A motor-driven lid is hinged on the thin deck of a cooking robot. Two of these parts, one each side of the motor, carry the hinge's moment through the base to its floor.

Datum: floor's top face under the motor's upright axis; x outward, y rearward, z up, mm. The hinge axis runs along x.

- Deck underside at z 77.3. Two M4 screws from below, at x 31, y ±14, clamp part, deck and hinge together.
- A lead duct of 8 mm passes at x 27.5, y 0.
- One M4 screw comes up through the floor at x 9, y 0; only its head is within reach.
- The motor, 29 mm in diameter, hangs down to z 23.
- Worst moment about the hinge axis: 12 N m, shared by the two parts.
- Damp, warm air.
- 1,200 a year.

Each part takes 6 N m, which becomes a pair of forces of 6/0.077 = 78 N, one in the deck's plane and one in the floor's. A flat web that stands along y carries this edge on. In 2.5 mm sheet, 42 mm wide, the web's stress is 6000/(2.5 × 42²/6) = 8 MPa. The top flange is loaded harder: the moment puts 6000/28 = 214 N on each of its screws, 11.5 mm from the web, and bends each half of the flange, 21 mm wide, with 214 × 11.5/(21 × 2.5²/6) = 113 MPa, about half of 304's yield. The width also gives room for the two deck screws, 28 mm apart.

I laser-cut it from 304 and fold it twice to a Z. The top flange turns outward to x 41, under the hinge screws. The foot turns inward, below the motor, to the floor screw. The web's inner face is at x 17, so it passes the motor with 2.5 mm to spare.

The foot has a 5.4 mm hole for a self-clinching M4 nut, of the hardened kind for stainless sheet, as only the screw's head can be reached. The flange has 4.5 mm screw holes and the 8 mm hole for the duct.

The model, in build123d:

```python
"""Hinge leg. Carries the hinge on through the base, so that deck and floor take the lid's moment in their own planes.
The origin is on the hinge axis, 118.5 above the floor's top face."""

from math import acos, sin, tan
from build123d import *

DECK, FOOT = 100, 20  # heights over the bench: the deck's top face, the floor's underside
THIN = 1.2
SHEET = 1.5
PLATE = 2.5
FLOOR = FOOT + SHEET
M4_CLEAR = 4.5
CLINCH_HOLE = {3: 4.2, 4: 5.4}
HINGE_Z = 140
LID_BOX_W = 34
CHEEK_R, CHEEK_FOOT = 21, 41
FOOT_SCREWS, SENSOR_HOLE, SENSOR_DUCT, LEG_TOE, LEG_SCREW = [(31, -14), (31, 14)], (27.5, 0), 8, 1.5, (9, 0)
X, Y, Z = Vector(1, 0, 0), Vector(0, 1, 0), Vector(0, 0, 1)
CUT = Mode.SUBTRACT


def outline(*corners):
    """A sketch from its corners (u, v); a third number rounds the corner to that radius."""
    points, ends, edges = [Vector(*c[:2]) for c in corners], [], []
    for k, corner in enumerate(corners):
        here = points[k]
        a, b = (points[k - 1] - here).normalized(), (points[(k + 1) % len(points)] - here).normalized()
        radius, half = corner[2] if len(corner) > 2 else 0, acos(max(-1, min(1, a.dot(b)))) / 2
        ends.append((here + a * radius / tan(half), here + b * radius / tan(half)))
        if radius:
            edges.append(Edge.make_three_point_arc(ends[k][0], here + (a + b).normalized() * (radius / sin(half) - radius), ends[k][1]))
    edges += [Edge.make_line(ends[k - 1][1], ends[k][0]) for k in range(len(ends)) if (ends[k - 1][1] - ends[k][0]).length > 1e-6]
    face = Face(Wire.combine(edges)[0])
    return face if face.normal_at().Z > 0 else -face


def skins(points, t):
    """Both skins of a sheet that lies to the right of a line; bends have the inside radius t, or the corner's third number."""
    ways = [(Vector(*b[:2]) - Vector(*a[:2])).normalized() for a, b in zip(points, points[1:])]
    near, far = [], []
    for point, before, after in zip(points, [ways[0], *ways], [*ways, ways[-1]]):
        other = Vector(*point[:2]) + (before + after).cross(Z) * t / (1 + before.dot(after))
        turn, inside = before.cross(after).Z, point[2] if len(point) > 2 else t
        radii = (0, 0) if abs(turn) < 1e-9 else (inside, inside + t) if turn > 0 else (inside + t, inside)
        near.append((*point[:2], radii[0]))
        far.append((other.X, other.Y, radii[1]))
    return near, far


def folded(points, t):
    """The section of a folded sheet."""
    near, far = skins(points, t)
    return outline(*near, *far[::-1])


def prism(sketch, axis, a, b, mode=Mode.ADD):
    """Extrudes a sketch along an axis from a to b. Its u, v are y, z along x; x, z along y; x, y along z."""
    plane = {"x": Plane.YZ.offset(a), "y": Plane.XZ.offset(-a), "z": Plane.XY.offset(a)}[axis]
    faces = [plane * face for one in (sketch if isinstance(sketch, list) else [sketch]) for face in one.faces()]
    return extrude(faces, amount=b - a, dir={"x": X, "y": Y, "z": Z}[axis], mode=mode)


def rounds(d, axis, a, b, places=((0, 0),), mode=Mode.ADD):
    prism([Pos(u, v) * Face(Wire.make_circle(d / 2)) for u, v in places], axis, a, b, mode)


def holes(d, axis, a, b, places=((0, 0),)):
    rounds(d, axis, a, b, places, CUT)


HINGE_LOW = DECK - HINGE_Z
LEG_TOP, LEG_LOW = HINGE_LOW - THIN, FLOOR - HINGE_Z

with BuildPart() as part:
    prism(folded([(LEG_TOE, LEG_LOW + PLATE), (LID_BOX_W / 2, LEG_LOW + PLATE), (LID_BOX_W / 2, LEG_TOP), (CHEEK_FOOT, LEG_TOP)], PLATE), "y", -CHEEK_R, CHEEK_R)
    holes(M4_CLEAR, "z", LEG_TOP - PLATE, LEG_TOP, FOOT_SCREWS)
    holes(SENSOR_DUCT, "z", LEG_TOP - PLATE, LEG_TOP, [SENSOR_HOLE])
    holes(CLINCH_HOLE[4], "z", LEG_LOW, LEG_LOW + PLATE, [LEG_SCREW])

result = part.part
```
